- Fixes a micro camera on an indoor quadcopter, looking 20° up, without play. Both joints go together by hand, from above.
- Datum: the lens axis where it meets the front of the camera's body; y up the lens face, z forward.
- Camera: neck 7.4 in diameter and 2.1 long in front of a 9 × 9 body, whose flat underside is at y −4.5.
- Chassis: its deck crosses the datum plane at y −8.9, tilted 20° to the lens axis. The socket in it is 5.2 wide and 2.3 deep from z 2 back, with a ledge on each side at y −13; beneath it the socket is 0.65 wider on each side, down to y −14.7.
- Crash load: 0.6 N at the camera.
- One per craft, 100 a year.

The lens must keep its angle, so every joint is drawn tight. The holder is a flat PETG piece, 2 mm thick, filament printed on its face: clip and prongs then bend along the layers.

The clip's seat is 7.2 mm for the 7.4 mm neck, and its mouth is 6.5 mm wide, so the camera snaps in from above. A shelf 8 mm wide under the body's flat side stops it turning.

Below, two prongs 1.2 mm wide spring inward by 0.5 mm into 0.7 mm gaps. From root to ledge is 7.3 mm, so the strain is 3 × 1.2 × 0.5 / (2 × 7.3²) = 1.7%. Their sloping barbs pull the foot down on the deck. A rib on the tongue between them makes the stem 2.4 mm deep in the 2.3 mm socket; it crushes by 0.1 mm and takes up the play.

The part in build123d (millimetres):

```python
"""Camera holder."""

import math
from build123d import *

TILT = 20  # the camera leans back by this
LEAD_IN = 0.3
BARB = 0.5  # how far each prong catches: twice what a print strays
PRELOAD = 0.1  # how far the clip, each prong and the crush rib are drawn into what they press on
DECK_Z = 20.4
EYE_Y = -8.7
EYE_Z = 30.6
LENS_DEPTH = 0.5
LENS_L = 2.7
NECK_R = 3.7
NECK_L = 2.1
CAMERA_W = 9
CLIP_T, CLIP_WALL, CLIP_HORN, CLIP_CATCH = 2, 1.2, 3, 0.45
STEM_W, PRONG_W, PRONG_GAP, CRUSH_H = 5.2, 1.2, 0.7, 0.4
SHELF_W, SHELF_L = 8, 1.8
PRONG_TOP, PRONG_CATCH, PRONG_END = -5.7, -13, -14.5
FORWARD = Vector(0, -math.cos(math.radians(TILT)), math.sin(math.radians(TILT)))
UPWARD = Vector(0, math.sin(math.radians(TILT)), math.cos(math.radians(TILT)))
EYE = Plane((0, EYE_Y, EYE_Z), (1, 0, 0), FORWARD)
LENS = EYE.offset(-LENS_DEPTH)
CLIP = LENS.offset(-LENS_L - (NECK_L + CLIP_T) / 2)


def both_sides(half):
    """A closed outline from its right half."""
    return half + [(-x, y) for x, y in reversed(half) if x]


seat, half, tongue = NECK_R - PRELOAD, STEM_W / 2, STEM_W / 2 - PRONG_W - PRONG_GAP
outer, mouth = seat + CLIP_WALL, NECK_R - CLIP_CATCH
with BuildPart() as holder:
    with BuildSketch():  # a clip that grips the camera's neck; below it two prongs, whose sloping barbs draw the foot down on the deck
        barb = PRONG_CATCH - (BARB - PRELOAD) / 2
        Polygon(*both_sides([(half - 0.2, PRONG_END), (half + BARB, barb - 0.2), (half + BARB, barb), (half, PRONG_CATCH + PRELOAD / 2), (half, PRONG_TOP),
                             (SHELF_W / 2, PRONG_TOP), (SHELF_W / 2, -CAMERA_W / 2)]), align=None)
        Circle(outer)
        Rectangle(2 * outer, CLIP_HORN, align=(Align.CENTER, Align.MIN))
        Circle(seat, mode=Mode.SUBTRACT)
        Polygon(*both_sides([(mouth, 0), (mouth, CLIP_HORN - 1), (mouth + 2 * LEAD_IN, CLIP_HORN), (outer, CLIP_HORN), (outer, 2 * outer)]), align=None, mode=Mode.SUBTRACT)
        with Locations((0, PRONG_TOP)), GridLocations(2 * tongue + PRONG_GAP, 0, 2, 1):
            Rectangle(PRONG_GAP, -PRONG_END, align=(Align.CENTER, Align.MAX), mode=Mode.SUBTRACT)
    extrude(amount=CLIP_T)
    with Locations((0, -CAMERA_W / 2)):  # a shelf under the whole flat of the camera's body keeps it level
        Box(SHELF_W, -CAMERA_W / 2 - PRONG_TOP, SHELF_L, align=(Align.CENTER, Align.MAX, Align.MAX))
    with BuildSketch(Plane.YZ):  # the foot, and under it a crush rib that takes all play out of the socket
        foot = (DECK_Z - CLIP.origin.Z) / UPWARD.Z
        slope = math.tan(math.radians(TILT))
        Polygon((PRONG_TOP, 0), (PRONG_END + LEAD_IN, 0), (PRONG_END + 4 * LEAD_IN, -CRUSH_H), (foot + CRUSH_H * slope, -CRUSH_H), (foot + SHELF_L * slope, -SHELF_L), (PRONG_TOP, -SHELF_L), align=None)
    extrude(amount=tongue, both=True)

result = holder.part
```
